- Function: keeps a soft air pad in place on the thumb side of a forearm sleeve. A therapist moves the pad to another side between exercises.
- Datum: the pad's centre on the sleeve, 190 mm below the elbow joint.
- The sleeve has a looped outer face and is about 70 × 83 mm across there. The pad sits at the end of the longer axis.
- The pad has a flat passage through its foot, across the arm. It is 32 mm wide and 1.5 mm high, and its floor is 1.5 mm above the sleeve. Its middle lies 9 mm toward the elbow from the datum. The foot is 30 mm wide across the arm.
- In use the belt over the pad presses it down. Otherwise only the pad's weight, about 0.1 kg, has to be held.
- A neighbouring pad's strip may lie over one end.
- 10 a year.

Since the sleeve already has loops, hook tape holds the pad anywhere and peels off by hand. Nothing has to be sewn to the sleeve, so the pad can move. The belt carries the working force, and light tape is enough.

The strip is 30 mm wide and 1 mm thick. That leaves 1 mm on each side and 0.5 mm of height in the passage, so it threads through easily but still guides the pad. It is cut flat as a plain band, a little over 90 mm long.

It runs through the foot, then slopes down to the sleeve on both sides. As drawn, its bends start about 4 mm inside the foot's edges and cut into the passage's floor there, by less than 1 mm. The real band is limp, and bends over those edges instead. It lies on the loops where the oval sleeve faces 50° to 66° away from the pad, each way. Seen from the arm's axis that is 42° to 59°, and about 12 mm at each end. Together the ends give some 700 mm² of hooks for a 1 N weight. At 1 mm thick, the neighbour's strip can cross an end without a hard step.

The part in FreeCAD (millimetres):

```python
"""Thumb hook strip, in the shape it takes on the arm.

The origin is the elbow joint, and z runs up along the forearm. The pad's centre on the sleeve is at (0, -41.5, -190).
"""

import FreeCAD as App
import Part
from FreeCAD import Vector
from math import atan2, copysign, cos, degrees, hypot, radians, sin, tan

CLOTH, WEBBING = 3, 1  # laminated loop fabric, nylon webbing
FOREARM_CONE = ((-18, 43, 40), (-241, 29, 38))
HOLDER_X = -9
BRIDGE_W = 30
FOOT = 3
STRIP_W, STRIP_REACH = 30, 66  # hook strip: width, and how many degrees away from the pad the sleeve faces at each end
THUMB_PAD = (-90, -190)


def girth(cone, z, lift=0):
    """The half-widths of a cone at z, lift outside its surface."""
    (z0, *top), (z1, *bottom) = cone
    return [a + (b - a) * (z - z0) / (z1 - z0) + lift for a, b in zip(top, bottom)]


def on_limb(cone, azimuth, z, lift):
    """The point of a cone that faces this azimuth."""
    rx, ry = girth(cone, z, lift)
    c, s = cos(radians(azimuth)), sin(radians(azimuth))
    return Vector(rx * rx * c / hypot(rx * c, ry * s), ry * ry * s / hypot(rx * c, ry * s), z)


def seat(cone, azimuth, z, lift=CLOTH):
    """A place on a sleeve: x runs toward the hand, z away from the limb."""
    at = on_limb(cone, azimuth, z, lift)
    down = on_limb(cone, azimuth, z - 1, lift) - at
    out = down.cross(Vector(-sin(radians(azimuth)), cos(radians(azimuth)), 0))
    return App.Placement(at, App.Rotation(down, out.cross(down), out, "ZXY"))


STEPS = 8  # sections through a fold


def folds(rungs):
    """A strip is given by rungs, from one edge to the other. It lies flat between them and is rounded over each.
    Gives the rungs, brought into true, and the fold at each inner one: centre, axis, angle, normal, start and slants."""
    true = [rungs[0]]
    normals = []
    for p, q in rungs[1:]:
        a, b = true[-1]
        normal = ((p + q) * 0.5 - a).cross(b - a).normalize()
        true.append(tuple(v - normal * normal.dot(v - a) for v in (p, q)))
        normals.append(normal)
    out = []
    for before, (a, b), after, n0, n1 in zip(true, true[1:], true[2:], normals, normals[1:]):
        along = (b - a).normalize()
        onward, beyond = along.cross(n0), along.cross(n1)
        angle = degrees(atan2(n1.dot(onward), n1.dot(n0)))
        steps = [(v - u, u - w) for u, v, w in zip((a, b), after, before)]
        slants = [(back.dot(along) / back.dot(onward), ahead.dot(along) / ahead.dot(beyond)) for ahead, back in steps]
        setback = 0.42 * min(min(ahead.dot(beyond), back.dot(onward)) for ahead, back in steps)
        radius = setback / tan(radians(max(abs(angle), 0.01)) / 2)
        start = [v - onward * setback for v in (a, b)]
        centre = start[0] - n0 * copysign(radius, angle)
        out.append((centre, along, angle, n0, start, [(s * setback, e * setback) for s, e in slants]))
    return true, normals, out


def across(start, along, slants, t):
    """Both edges of the strip, before turning, the share t of the way through a fold."""
    return [p + along * (t * t * ahead - (1 - t) ** 2 * back) for p, (back, ahead) in zip(start, slants)]


def sections(rungs):
    """Edge, edge and normal of the strip, place by place."""
    true, normals, bends = folds(rungs)
    out = [(*true[0], normals[0])]
    for centre, along, angle, normal, start, slants in bends:
        for k in range(STEPS + 1):
            t = k / STEPS
            spin = App.Rotation(along, angle * t)
            a, b = [centre + spin.multVec(p - centre) for p in across(start, along, slants, t)]
            out.append((a, b, spin.multVec(normal)))
    return out + [(*true[-1], normals[-1])]


def hook_strip(cone, pad):
    """Through the channel under a holder, and down onto the sleeve on both sides."""
    place, ends = seat(cone, *pad), (HOLDER_X - STRIP_W / 2, HOLDER_X + STRIP_W / 2)
    wing = lambda side: [tuple(on_limb(cone, pad[0] + side * a, pad[1] - x, CLOTH + WEBBING / 2) for x in ends)
                         for a in (STRIP_REACH - 16, STRIP_REACH - 8, STRIP_REACH)]
    through = [tuple(place.multVec(Vector(x, y, FOOT - 0.75)) for x in ends) for y in (-BRIDGE_W / 2 - 3, BRIDGE_W / 2 + 3)]
    return [*wing(-1)[::-1], *through, *wing(1)]


half = WEBBING / 2
rims = []
for a, b, n in sections(hook_strip(FOREARM_CONE, THUMB_PAD)):
    rise = n * half
    rims.append(Part.makePolygon([a - rise, b - rise, b + rise, a + rise, a - rise]))

runs = [run for k in range(0, len(rims) - 2, STEPS + 1) for run in (rims[k:k + 2], rims[k + 1:k + STEPS + 2])] + [rims[-2:]]
faces = [Part.Face(rims[0]), *(face for run in runs for face in Part.makeLoft(run).Faces), Part.Face(rims[-1])]
cloth = Part.makeCompound(faces)
cloth.sewShape(1e-4)

result = Part.makeSolid(cloth.Shells[0])
Part.show(result)
```
